- Keeps two 4 mm acrylic plates parallel and 88 mm apart, in the body of a small swinging robot. Four of these make the frame.
- Each plate has a 4.5 mm hole at either end of it.
- The plates' distance also decides where a collar is clamped on the robot's main tube, so all four must be equally long.
- Two of them run under a battery, whose strap lies 7.8 mm from their axes.
- The load is small: a battery and a circuit board, under 10 N in all.
- Eight a year, indoors.

Equal length is what counts here; strength hardly does. I use 8 mm bright aluminium bar, 88 mm long. One lathe program faces, chamfers and taps each end, so the four lengths agree.

The 8 mm diameter leaves 2 mm of wall round an M4 thread, gives the acrylic a shoulder wider than its 4.5 mm hole, and stays 3.8 mm clear of the battery strap.

Each end has 10 mm of M4 thread in a hole drilled 13 mm deep, so the tap has room to run out. An M4 × 12 screw through plate and washer engages 7.2 mm, nearly twice its diameter, which is ample in aluminium. The 0.4 mm chamfers keep sharp edges off the acrylic.

The part in build123d (millimetres):

```python
"""Frame spacer."""

from build123d import *

M4_CORE = 3.3
EDGE_BREAK = 0.4
CARRIER_Y = 44
FRAME_SPACER_D, FRAME_SPACER_THREAD, FRAME_SPACER_DRILLED = 8, 10, 13
HANGING = (Align.CENTER, Align.CENTER, Align.MAX)

with BuildPart() as spacer:
    Cylinder(FRAME_SPACER_D / 2, 2 * CARRIER_Y)
    chamfer(spacer.edges().filter_by(GeomType.CIRCLE), EDGE_BREAK)
    with Locations((0, 0, CARRIER_Y), Location((0, 0, -CARRIER_Y), (180, 0, 0))):  # M4 in each end, drilled on past the thread
        Cylinder(4 / 2, FRAME_SPACER_THREAD, align=HANGING, mode=Mode.SUBTRACT)
        Cylinder(M4_CORE / 2, FRAME_SPACER_DRILLED, align=HANGING, mode=Mode.SUBTRACT)

result = spacer.part
```
